- This strip edges the front of a prosthetic socket's inner shell and leads two 1.1 mm laces up and down it. Estimated lace pull: 100 N.
- Datum: the shell's axis and lower rim. Angles run from the outer side toward the front.
- The shell's outer face has radii of 71, 75, 81, 87 and 93 mm at heights 1, 45, 108, 154 and 198 mm.
- The laced edge runs through 60°, 64°, 68°, 71°, 76° and 83° at heights 1, 45, 108, 154, 186 and 198 mm. The shell's own edge lies 1.5° behind it.
- The lower lace enters or leaves at heights 13, 35, 56 and 105 mm, the upper one at 162 and 187 mm.
- It is sewn to the 2.5 mm shell wall with 0.6 mm thread. Clothing slides over it.
- The wall has a 1.5 mm needle hole at both ends of each stitch. The holes of a stitch are 6.2 mm apart and 14 mm behind the laced edge, and the stitches' middles are at heights 6, 24, 42, 60, 78 and 172 mm.
- Yearly need: 1,500.

A lace under 100 N would cut into a soft edge, yet the strip must follow a curved shell. A hard grade of TPU does both, and moulding gives the double curve directly.

The section is 3.6 mm thick near the laced edge and thins to 1 mm at the back, so clothing slides over it. It is 24 to 28 mm wide over most of its length and 12 mm at the top.

The laces run in a channel 1.9 mm deep and 3.4 mm wide at its roof. The channel is open below, and the shell closes it. Six slots, 2 mm wide, lead in from the edge at the laces' heights.

Six stitches lie in grooves 14 mm behind the edge, so the thread is sunk out of the way of rubbing. Each has two 1.5 mm needle holes. The needle holes and the slots point the way the mould opens, and the stitches' grooves lie within 8° of it. The lace channel leans further: at the strip's lower end its wall next to the edge makes an undercut of about 0.4 mm. Grooves and channel are shallow enough for TPU to spring off, so none needs a side core.

The part in CadQuery (millimetres):

```python
"""Front guide."""

import math
import cadquery as cq

SHELL_CURVE, SHELL_SPAN = (66.5, 73, 73.5, 87, 100.5, 87.5), (-10, 290)  # control radii of the face of the socket's outer shell; the inner shell laps over it, and its own outer face lies 3.3 further out
SHELL_T, WRAP_GAP = 2.5, 0.8
FRONT_GUIDE = [(60, 1, 24), (64, 45, 26), (68, 108, 28), (71, 154, 28), (76, 186, 24), (83, 198, 12)]  # laced edge and width
GUIDE_T = 3.6
FRONT_LACES = (13, 35, 56, 105, 162, 187)
FRONT_STITCHES = (6, 24, 42, 60, 78, 172)
STITCH_L = 6.2
STITCH_W = 1.2
STITCH_IN = 14
STITCH_FLOOR = 1.8
NEEDLE_HOLE_D = 1.5


def sind(a):
    return math.sin(math.radians(a))


def cosd(a):
    return math.cos(math.radians(a))


SIDES = (-1, 1)  # a stitch's lower and upper end


def between(rows, x):
    """The row at x, on straight lines between the given ones."""
    k = min(max(sum(r[0] <= x for r in rows), 1), len(rows) - 1)
    t = (x - rows[k - 1][0]) / (rows[k][0] - rows[k - 1][0])
    return [a + (b - a) * t for a, b in zip(rows[k - 1], rows[k])]


def eased(rows, count, reach=5):
    """count rows at even steps, on curves that pass through the given ones and never overshoot them."""
    steps = [math.hypot(b[0] - a[0], max(abs(v - u) for u, v in zip(a[1:reach], b[1:reach]))) for a, b in zip(rows, rows[1:])]
    rates = [[(v - u) / h for u, v in zip(a, b)] for a, b, h in zip(rows, rows[1:], steps)]
    slopes = [rates[0], *([2 * p * q / (p + q) if p * q > 0 else 0 for p, q in zip(a, b)] for a, b in zip(rates, rates[1:])), rates[-1]]
    out = []
    for i in range(count):
        s, k = i * sum(steps) / (count - 1), 0
        while k < len(steps) - 1 and s > steps[k]:
            s, k = s - steps[k], k + 1
        t, h = s / steps[k], steps[k]
        out.append([(1 + 2 * t) * (1 - t) ** 2 * a + t * (1 - t) ** 2 * h * p + t * t * (3 - 2 * t) * b + t * t * (t - 1) * h * q for a, b, p, q in zip(rows[k], rows[k + 1], slopes[k], slopes[k + 1])])
    return out


def shell_r(z):
    t = (z - SHELL_SPAN[0]) / (SHELL_SPAN[1] - SHELL_SPAN[0])
    return sum(r * math.comb(5, k) * t ** k * (1 - t) ** (5 - k) for k, r in enumerate(SHELL_CURVE))


def radial(angle):
    return cq.Vector(-sind(angle), -cosd(angle), 0)


def on_shell(angle, z, out=0.0):
    return radial(angle) * (shell_r(z) + out) + cq.Vector(0, 0, z)


def layer(high):
    """All that lies inside high, measured from the outer shell's face."""
    step = (SHELL_SPAN[1] - SHELL_SPAN[0]) / 5
    outside = [(r + high, SHELL_SPAN[0] + k * step) for k, r in enumerate(SHELL_CURVE)]
    return (
        cq.Workplane("YZ")
        .moveTo(0, SHELL_SPAN[0])
        .lineTo(*outside[0])
        .bezier(outside)
        .lineTo(0, SHELL_SPAN[1])
        .close()
        .revolve(360, (0, 0), (0, 1))
    )


GUIDE_ROWS = eased([(z, angle, width) for angle, z, width in FRONT_GUIDE], 40, 2)


def guide_edge(z):
    """Angle and width of the guide strip's laced edge at that height."""
    return between(GUIDE_ROWS, z)[1:]


WRAP_OUT = WRAP_GAP + SHELL_T


def guide_point(z, across, up):
    """A point of the guide strip: across from its laced edge, up from the inner shell."""
    return on_shell(guide_edge(z)[0] + math.degrees(across / (shell_r(z) + WRAP_OUT)), z, WRAP_OUT + up)


pull = radial(guide_edge(115)[0] + 12)


def stitch_plane(z):
    """The floor of a stitch's groove; x runs along it."""
    along = (guide_point(z + 1, STITCH_IN, 0) - guide_point(z - 1, STITCH_IN, 0)).normalized()
    return cq.Plane(guide_point(z, STITCH_IN, STITCH_FLOOR), along, pull - along * pull.dot(along))


def guide_section(z):
    """The strip's outline at that height, with its lace channel."""
    width = guide_edge(z)[1]
    back = [guide_point(z, across, up) for across, up in (
        (1.6, GUIDE_T), (0.3 * width + 2, GUIDE_T - 0.2), (0.65 * width + 1, 2.2), (width, 1),
    )]
    under = [guide_point(z, across, up) for across, up in (
        (width, 1), (width + 0.3, -3), (7.2, -3), (6.6, 1.9), (3.2, 1.9), (2.6, -3), (-0.3, -3), (0, 1.6), (1.6, GUIDE_T),
    )]
    return cq.Wire.assembleEdges([
        cq.Edge.makeSpline(back, parameters=[0, 1, 2, 3]),
        *(cq.Edge.makeLine(a, b) for a, b in zip(under, under[1:])),
    ])


def guide_body():
    """The guide strip with its lace channel, slits, and the stitches' grooves and holes, before its underside is cut to the shell."""
    low, high = FRONT_GUIDE[0][1], FRONT_GUIDE[-1][1]
    body = cq.Workplane(obj=cq.Solid.makeLoft([guide_section(low + (high - low) * k / 16) for k in range(17)]))
    for z in FRONT_LACES:
        along = guide_point(z + 1, 1.5, 0) - guide_point(z - 1, 1.5, 0)
        plane = cq.Plane(guide_point(z, 1.5, 1), along - pull * along.dot(pull), pull)
        body = body.cut(cq.Workplane(plane).rect(2, 8).extrude(9, both=True))
    for z in FRONT_STITCHES:
        body = body.cut(cq.Workplane(stitch_plane(z)).rect(STITCH_L, STITCH_W).extrude(4))
    # The holes at both ends of each stitch
    for z in FRONT_STITCHES:
        for end in SIDES:
            spot = stitch_plane(z).toWorldCoords((end * STITCH_L / 2, 0, 0))
            plane = cq.Plane(spot, cq.Vector(0, 0, 1), pull)
            body = body.cut(cq.Workplane(plane).circle(NEEDLE_HOLE_D / 2).extrude(9, both=True))
    return body


result = guide_body().cut(layer(WRAP_OUT))
```
